Background: on telescopic hedge shears, a flat steel tang enters a round tube. This part closes the tube's end round the tang, hides the pin that fixes the joint, and stops the sliding handle when it is pushed in.

Requirements, from the blade's shoulder as datum:

- Tang 19 x 3.42 mm passes through the middle.
- A plastic sleeve's front face lies at 2 mm; this part is trapped between it and the shoulder.
- Tube, 25.4 mm outside before powder coating, starts at 3.5 mm. The part must grip it.
- A 4 x 26 mm spring pin crosses the tube at 11.5 mm, square to the tang's faces. It is driven in from one side after this part is on, and must not come out on the other. Its own spring holds it in the tube.
- The sliding handle's collar, 29.2 mm across, must stop at 17 mm.
- Wet use, knocks from the collar. 200,000 a year.

This is a moulded cup in polypropylene, which shrugs off water and the collar's knocks. It leaves the mould along its axis, so the skirt has draft inside and out.

The front wall is 2 mm, to fill the space between shoulder and sleeve, with a 19.4 x 3.8 mm slot for the tang. The skirt ends at 17 mm and is 28.6 mm across, just inside the collar's outline, so its rim is the stop.

The bore is 26.2 mm. The pin's ends stand 0.3 mm out of the tube each side, and with the bore's draft this leaves them nearly 0.2 mm at the middle, but under 0.1 mm at their edges, since the ends are flat and the bore is round. The skirt's far side then stops the pin from coming through. One 5.5 mm hole at 11.5 mm lets the pin in.

With that much room, the bore can't grip the tube itself. Six pointed ribs do, with their crests on a 25.1 mm circle. They crush to suit the tube and its coat, and taper toward the rim as a lead-in.

The model, in CadQuery:

```python
"""Cap. Closes the inner tube round the tang, covers the spring pin, and stops the collar."""

from math import radians, tan
import cadquery as cq

T = 3.42  # 10 gauge strip
TANG_W = 19
DRAFT = tan(radians(0.55))
CRUSH_RIBS = 6
CRUSH = 0.15
INNER_D = 25.4
CAP_D, CAP_LEN, CAP_WALL = 28.6, 17, 2
CAP_BORE, CAP_HOLE = 26.2, 5.5  # room for the spring pin's ends, and its way in from the -Y side
PIN_AT = 11.5


def cone(r1, r2, height):
    return (
        cq.Workplane("XZ")
        .polyline([(0, 0), (r1, 0), (r2, height), (0, height)])
        .close()
        .revolve(360, (0, 0, 0), (0, 1, 0))
    )


cap = cone(CAP_D / 2 - CAP_LEN * DRAFT, CAP_D / 2, CAP_LEN).faces("<Z").edges().fillet(CAP_WALL)
bore = cone(CAP_BORE / 2, CAP_BORE / 2 + CAP_LEN * DRAFT, CAP_LEN).faces("<Z").edges().fillet(0.5)
cap = cap.cut(bore.translate((0, 0, CAP_WALL)))

crest, root = INNER_D / 2 - CRUSH, CAP_BORE / 2 + 0.4
# pointed crush ribs, with a lead-in, grip the tube
rib = (
    cq.Workplane("XY", origin=(0, 0, CAP_WALL))
    .polyline([(crest, 0), (root, -0.9), (root, 0.9)])
    .close()
    .workplane(offset=CAP_LEN - 5 - CAP_WALL)
    .polyline([(crest, 0), (root, -0.6), (root, 0.6)])
    .close()
    .workplane(offset=3)
    .polyline([(root - 0.2, 0), (root, -0.2), (root, 0.2)])
    .close()
    .loft(ruled=True)
)
for k in range(CRUSH_RIBS):
    cap = cap.union(rib.rotate((0, 0, 0), (0, 0, 1), 360 * k / CRUSH_RIBS))

slot = cq.Workplane("XY").rect(TANG_W + 0.4, T + 0.4).extrude(CAP_WALL).edges("|Z").fillet(0.3)
pin_hole = cq.Workplane("XZ").center(0, PIN_AT).circle(CAP_HOLE / 2).extrude(CAP_D / 2)

result = cap.cut(slot).cut(pin_hole)
```
